- Foot of a robot's neck: it joins an aluminium tube to a steel bracket and holds the connector between them. The neck must lift out for service.
- Datum: middle of the bracket's face; z runs up the neck, y back.
- Bracket: M5 bolts at x ±36.5, y ±13.
- Tube: 52 wide, 38 deep, crowned front and back; its foot stands at z 40. At z 75 it has M4 rivet nuts in front and on both sides, whose heads stand out 0.4.
- Connector: body 14 x 7 with a catch 1.4 high on one long side; it snaps into a 2.4 panel and reaches 10 back from the panel's front face.
- The robot's shell leaves an opening 61 wide.
- Load: 19 N m fore and aft at the datum.
- 3,000 a year.

Tube, connector and bolts each want a different shape, which one moulding gives. Glass-filled nylon takes the load. It is cored from both ends, with a floor 2.4 thick between that serves as the connector's panel. The opening is 14.2 x 7.2, with a keyway for the catch.

The socket is 85 high, so it grips 45 of the tube. At most 19 N m becomes a couple of some 420 N over that depth. The room has 0.6 of play at the mouth, which lets the rivet nuts' heads slide in, and closes to 0.2 at the tube's foot. The tube stands on lands 2 above the floor, clear of the floor's rounded corners. Behind its crown the socket is square, and three ribs bear on the tube there.

The flange is 88 x 40 and 4 thick. The worst bolt pulls about 280 N, 6 mm from the wall: some 32 MPa over 20 mm of flange. The walls, about 3 thick at the mouth, fit the shell's opening.

CAD program (FreeCAD, mm):

```python
"""Neck socket."""

import math

import FreeCAD as App
import Part
from FreeCAD import Vector

DRAFT = 1
RIB_R = 0.6
TUBE_W = 52
TUBE_D = 38
TUBE_SIDE = 23
TUBE_R = 4
KNUCKLE_L = 52
LOWER_L = 370
SOCKET_TOP, SOCKET_H, SOCKET_WALL, SOCKET_BACK, SOCKET_SCREW = 377, 85, 3, 26, 10
SOCKET_FLANGE, SOCKET_BOLTS = (44, 4), [(36.5, -13), (36.5, 13)]
SOCKET_SEAT, SOCKET_PLAY = SOCKET_H - (KNUCKLE_L + LOWER_L - SOCKET_TOP), 0.6
SOCKET_FLOOR, SOCKET_R, SOCKET_RIBS = SOCKET_SEAT - 2, 1.5, (-14, 0, 14)  # the tube stands on lands, clear of the floor's rounded corners
TUBE_HOLE = 4.5
PLUG_W = 14
PLUG_H = 7
PLUG_PANEL = 2.4
CATCH_H = 1.4
KEYWAY_W = 4


def draw(section, z, inset=0):
    """The wire of a section at height z. A section lists its arcs counterclockwise:
    centre x and y, radius, start and end angle; radius 0 is a square corner."""
    runs = []
    for x, y, radius, a, b in section:
        a, b = math.radians(a), math.radians(b)
        if radius:
            r = radius - inset
            runs.append([Vector(x + r * math.cos(t), y + r * math.sin(t), z) for t in (a, (a + b) / 2, b)])
        else:
            runs.append([Vector(x - inset * (math.cos(a) + math.cos(b)), y - inset * (math.sin(a) + math.sin(b)), z)])
    edges = []
    for run, following in zip(runs, runs[1:] + runs[:1]):
        if len(run) == 3:
            edges.append(Part.Arc(*run).toShape())
        if run[-1].distanceToPoint(following[0]) > 1e-6:
            edges.append(Part.LineSegment(run[-1], following[0]).toShape())
    return Part.Wire(edges)


def taper(section, start, end, angle=DRAFT):
    """A drafted prism: the section at height start, narrowing toward end."""
    inset = abs(end - start) * math.tan(math.radians(angle))
    return Part.makeLoft([draw(section, start), draw(section, end, inset)], True, True)


def oblong(x0, x1, y0, y1, radius=0):
    r = radius
    return [(x0 + r, y0 + r, r, 180, 270), (x1 - r, y0 + r, r, 270, 360),
            (x1 - r, y1 - r, r, 0, 90), (x0 + r, y1 - r, r, 90, 180)]


def mirrored(half):
    """The points of a left half, followed by those of the right."""
    return [*half, *((-x, y) for x, y in reversed(half) if x)]


def both_sides(points):
    return [(side * x, *rest) for x, *rest in points for side in (1, -1)]


def crowned_front(half, side, crown, radius):
    """The crowned front of a section, between its two rounded corners."""
    rise = crown - side
    bow = (half ** 2 + rise ** 2) / (2 * rise)
    middle = bow - crown
    x = half - radius
    y = middle - math.sqrt((bow - radius) ** 2 - x ** 2)
    lean = math.degrees(math.asin(x / (bow - radius)))
    return [(-x, y, radius, 180, 270 - lean), (0, middle, bow, 270 - lean, 270 + lean), (x, y, radius, 270 + lean, 360)]


def tube_section(grow=0):
    """The neck's section: flat sides, crowned front and back."""
    half, side, crown = TUBE_W / 2 + grow, TUBE_SIDE / 2 + 0.7 * grow, TUBE_D / 2 + grow
    front = crowned_front(half, side, crown, max(TUBE_R + grow, 1.5))
    return front + [(-x, -y, r, a + 180, b + 180) for x, y, r, a, b in front]


def socket_section(grow):
    """The tube's front, run back to a square rear."""
    half, side, back = TUBE_W / 2 + grow, TUBE_SIDE / 2 + 0.7 * grow, SOCKET_BACK - SOCKET_WALL - 0.5 + grow
    r = TUBE_R + min(grow, 0.5)
    return crowned_front(half, side, TUBE_D / 2 + grow, r) + [(half - r, back - r, r, 0, 90), (r - half, back - r, r, 90, 180)]


def socket_screw_places():
    """Points on the front and both sides of the socket, with the directions pointing out."""
    z, grow = SOCKET_H - SOCKET_SCREW, SOCKET_WALL + 0.6
    faces = [(TUBE_D / 2, Vector(0, -1, 0)), (TUBE_W / 2, Vector(1, 0, 0)), (TUBE_W / 2, Vector(-1, 0, 0))]
    return [(Vector(0, 0, z) + out * (reach + grow), out) for reach, out in faces]


def plug_cutout(face):
    """The opening for a panel plug and its catch, in a floor whose outer face lies at that height"""
    w, h, key = PLUG_W / 2 + 0.1, PLUG_H / 2 + 0.1, KEYWAY_W / 2
    points = [Vector(x, y, face - PLUG_PANEL) for x, y in mirrored([(w, -h), (w, h), (key, h), (key, h + CATCH_H + 0.3)])]
    return Part.Face(Part.makePolygon(points + points[:1])).extrude(Vector(0, 0, 2 * PLUG_PANEL))


def level(edge, z):
    return all(abs(v.Z - z) < 1e-3 for v in edge.Vertexes)


def socket_moulding():
    half, thick = SOCKET_FLANGE
    socket = taper(socket_section(SOCKET_WALL + 1.25), 0, SOCKET_H, 0.5)
    socket = socket.fuse(taper(oblong(-half, half, -20, 20, 5), 0, thick)).removeSplitter()
    socket = socket.cut(taper(socket_section(SOCKET_PLAY), SOCKET_H, SOCKET_FLOOR, 0.5))
    socket = socket.cut(taper(socket_section(1), 0, SOCKET_FLOOR - PLUG_PANEL, 0.5)).removeSplitter()

    # both faces of the floor, all round
    rims = [e for e in socket.Edges if level(e, SOCKET_FLOOR) or level(e, SOCKET_FLOOR - PLUG_PANEL)]
    socket = socket.makeFillet(SOCKET_R, rims)

    # where the flange meets the socket: along its top, and down its rear
    roots = []
    for e in socket.Edges:
        c = e.CenterOfMass
        top = level(e, thick) and abs(c.y) < 19.5
        rear = 1 < c.z < thick - 1 and c.y > 19.5
        if abs(c.x) < 31 and (top or rear):
            roots.append(e)
    socket = socket.makeFillet(1, roots)

    tube = taper(tube_section(SOCKET_PLAY), SOCKET_H, SOCKET_SEAT, 0.5)
    ribs = [taper(oblong(x - 1.3, x + 1.3, 11, SOCKET_BACK - 1.5), SOCKET_FLOOR - 1, SOCKET_H - 1, 0.5) for x in SOCKET_RIBS]
    socket = socket.multiFuse([rib.cut(tube) for rib in ribs]).removeSplitter()

    # the upright corners between the ribs and the back wall
    roots = []
    for e in socket.Edges:
        c = e.CenterOfMass
        if e.Length > 20 and abs(c.x) < 16 and 22 < c.y < 24 and 50 < c.z < 70:
            roots.append(e)
    socket = socket.makeFillet(RIB_R, roots)

    lands = [taper(oblong(x - 1.3, x + 1.3, -TUBE_D / 2, -11), SOCKET_FLOOR - 1, SOCKET_SEAT, 0.5) for x in SOCKET_RIBS[::2]]
    socket = socket.multiFuse(lands).removeSplitter()
    socket = socket.cut(plug_cutout(SOCKET_FLOOR))
    for x, y in both_sides(SOCKET_BOLTS):
        socket = socket.cut(Part.makeCylinder(5.5 / 2, thick, Vector(x, y, 0)))
    return socket.removeSplitter()


def socket_holes():
    return [(place, TUBE_HOLE, 5) for place in socket_screw_places()]


moulding = socket_moulding()
holes = socket_holes()

piece = moulding
for (origin, out), d, depth in holes:
    piece = piece.cut(Part.makeCylinder(d / 2, depth + 1, origin - out * depth, out))

result = piece
Part.show(result)
```
